All lines of a robot arm enter through this plate, which closes a 120 x 86 mm window, taller than wide, in the back of the base; from the window's centre, six M4 screws stand 53 mm to each side, at 62 above, level and 62 below. It carries a main socket (cutout 62 x 35, four M4 screws at 83 x 32), three M12 air unions, an M22 round socket, a 15-pin D-sub and an earth stud, and inside, on two M4 studs 11 and 31 below the centre and 6.5 to the right seen from outside, a cable bracket. The main socket's frame must be earthed through the plate, plugs are pushed and pulled by hand, and splashes must stay out. Make 800 a year.

This is a flat sheet with many holes, so it is laser cut from 1.9 mm steel, 150 x 118 mm. It is zinc plated and not painted, because paint would insulate the main socket's frame and the earth stud.

Everything that reaches inward has to fall within the window. The main socket stands upright on the left, 20 mm off centre. The air unions run down the right side at 20 mm pitch, with the round socket above them and the D-sub lying across the top. That leaves a strip near the middle for the bracket's two studs.

The main socket's screws go into clinch nuts pressed into 5.4 mm holes, so they need no loose nuts behind the plate. The earth and bracket studs are pressed into 4 mm holes in the same way. The D-sub's opening is a body cutout crossed by a narrow slot for its two screws, so it can be mounted from the front.

CAD program (build123d, mm):

```python
"""Connector plate. The origin is the window's centre, on the plate's inner face; seen from outside, X points down and Y to the right."""

from types import SimpleNamespace as Sizes
from build123d import *

def corners(dx, dy, x=0):
    return [(x + dx, dy), (x - dx, dy), (x - dx, -dy), (x + dx, -dy)]


def pair(x, dy):
    return [(x, dy), (x, -dy)]


CLEAR = {3: 3.4, 4: 4.5, 5: 5.5, 6: 6.6, 8: 9}
CLINCH = {3: (4.2, 6.3, 1.5), 4: (5.4, 7.9, 2)}  # shank, body, height
SHEET = 1.9
REAR_HATCH = Sizes(z=95, size=(120, 86, 8), plate=(150, 118, 5), screws=[*pair(-62, 53), *pair(0, 53), *pair(62, 53)])
MAIN_SOCKET = Sizes(at=(7, -20), flange=(93, 43, 5), cutout=(62, 35, 2), screws=corners(41.5, 16), deep=11)  # size 10 B bulkhead housing
REAR_AIR, REAR_SIGNAL, REAR_DSUB, REAR_EARTH = [(47, 24), (27, 24), (7, 24)], (-19, 24), (-48, 21), (-51, -20)
AIR_THREAD = 12
SIGNAL_THREAD = 22
DSUB_CUTOUT = (28.4, 11.4, 2)
DSUB_SLOT = (36.5, 3.2, 1.5)
STUD = 4
REAR_TIES = Sizes(x=-26, first=-8.5, shelf=-41.5, upright=19, high=57, foot=(15, 38), foot_y=6.5, studs=(11, 31))  # from the middle of the connector plate's back; the foot's length and its studs go down


def rounded_plan(size, windows=(), x=0):
    """A rounded rectangle, less windows given as (size, place, turn)."""
    with BuildSketch() as plan:
        with Locations((x, 0)):
            RectangleRounded(*size)
        for window, place, turn in windows:
            with Locations(place):
                RectangleRounded(*window, rotation=turn, mode=Mode.SUBTRACT)
    return plan.sketch


REAR_STUDS = [(down, REAR_TIES.foot_y) for down in REAR_TIES.studs]


def dsub_cutout(at, turn):
    return [(DSUB_CUTOUT, at, turn), (DSUB_SLOT, at, turn)]


SOCKET_SCREWS = [(MAIN_SOCKET.at[0] + x, MAIN_SOCKET.at[1] + y) for x, y in MAIN_SOCKET.screws]
thick = SHEET
outline = rounded_plan(REAR_HATCH.plate, [(MAIN_SOCKET.cutout, MAIN_SOCKET.at, 0), *dsub_cutout(REAR_DSUB, 90)])
holes = [(CLEAR[4], REAR_HATCH.screws), (CLINCH[4][0], SOCKET_SCREWS), (AIR_THREAD + 0.3, REAR_AIR), (SIGNAL_THREAD + 0.3, [REAR_SIGNAL]), (STUD, [REAR_EARTH, *REAR_STUDS])]

with BuildPart() as sheet:
    with BuildSketch():
        add(outline)
        for d, places in holes:
            with Locations(places):
                Circle(d / 2, mode=Mode.SUBTRACT)
    extrude(amount=thick)

result = sheet.part
```
